This is the left wall of a small tracked vehicle's hull. All the running gear of its side hangs from the outer face.

Positions are x from the hull's middle and z from the ground, in mm.
- The steel skin meets the wall along corners at (±319, 447), (±433, 340), (±433, 213) and (±362, 85). Its outer bend radius is 7.
- Two M16 arm pivots at (−156, 182) and (68, 182) each bring up to 490 N m.
- An M12 roller axle sits at (175, 345).
- The idler's four M10 are at x −394 and −338, z 210 and 290. They bring 850 N m; a 12 mm doubler backs the wall there.
- The drive has a 59.5 nose at (328, 150) and four M8 on a 90 circle, at 45°.
- A shelf has three M8 at z 404, x −25, 65 and 155.
- It meets mud and rain.
- Two a year.

The pivots decide the thickness. They stand out from the wall and bend it locally with 490 N m, for which I estimate 230 MPa in an 8 mm plate. S355 carries that. At 6 mm the stress would rise by (8/6)² to 409 MPa, beyond yield.

A flat plate needs no bends, so it is laser-cut with every hole in the same run, which keeps pivots, idler and drive in line without a jig. Holes are clearance size: 17.5 for M16, 13 for M12, 11 for M10 and 9 for M8. The drive's opening is 60, for its 59.5 nose. The outline's corners have the skin's 7 mm radius, so the edges lie flush for the weld. The plate is coated with the finished hull, but both faces stay bare under axle feet and washers, since paint there would creep and loosen the bolts.

The part in FreeCAD (millimetres):

```python
"""Hull side left. Flat, in x and height. The two sides differ in the holes for their shelves. Both faces stay bare under the axles' feet and washers."""

import math
import FreeCAD as App
import Part
from FreeCAD import Vector

HULL_TOP = 447
BELLY_Z = 85
SIDE_T, SKIN_T, SKIN_BEND = 8, 3, 4  # the sides carry every axle overhung: up to 490 N m at a pivot, and 850 at an idler, where they are doubled
TOP_X, NOSE_X, KEEL_X = 319, 433, 362
NOSE_TOP, NOSE_LOW = 340, 213
END_SECTION = [(TOP_X, HULL_TOP), (NOSE_X, NOSE_TOP), (NOSE_X, NOSE_LOW), (KEEL_X, BELLY_Z)]
IDLER, ROLLER, SPROCKET = (-398, 250), (175, 345), (328, 150)
IDLER_BOLTS = [(x, y) for x in (4, 60) for y in (-40, 40)]
PIVOT_X = (-156, 68)
PIVOT_Z = 182
DRIVE_PCD = 90
DRIVE_HOLE = 60
SHELF_BOLTS = [(x, 404) for x in (-25, 65, 155)]
CLEAR = {8: 9, 10: 11, 12: 13, 16: 17.5}


def polar(r, angle, z=0):
    return Vector(r * math.cos(math.radians(angle)), r * math.sin(math.radians(angle)), z)


def circle_of(pcd, count, z=0, start=0):
    return [polar(pcd / 2, start + 360 * k / count, z) for k in range(count)]


def holes(points, d):
    """Cutters for holes through the side at points (x, height)."""
    return [Part.makeCylinder(d / 2, SIDE_T + 2, Vector(x, y, -1)) for x, y in points]


DRIVE_SCREWS = circle_of(DRIVE_PCD, 4, start=45)

half = [Vector(x, z, 0) for x, z in END_SECTION]
points = half + [Vector(-p.x, p.y, 0) for p in half[::-1]]
side = Part.Face(Part.makePolygon(points + points[:1])).extrude(Vector(0, 0, SIDE_T))
corners = [e for e in side.Edges if e.BoundBox.ZLength > SIDE_T / 2]
side = side.makeFillet(SKIN_BEND + SKIN_T, corners)

cutters = holes([(x, PIVOT_Z) for x in PIVOT_X], CLEAR[16])
cutters += holes([ROLLER], CLEAR[12])
cutters += holes([(IDLER[0] + x, IDLER[1] + y) for x, y in IDLER_BOLTS], CLEAR[10])
cutters += holes([(SPROCKET[0] + p.x, SPROCKET[1] + p.y) for p in DRIVE_SCREWS] + SHELF_BOLTS, CLEAR[8])
cutters += holes([SPROCKET], DRIVE_HOLE)

result = side.cut(cutters)
Part.show(result)
```
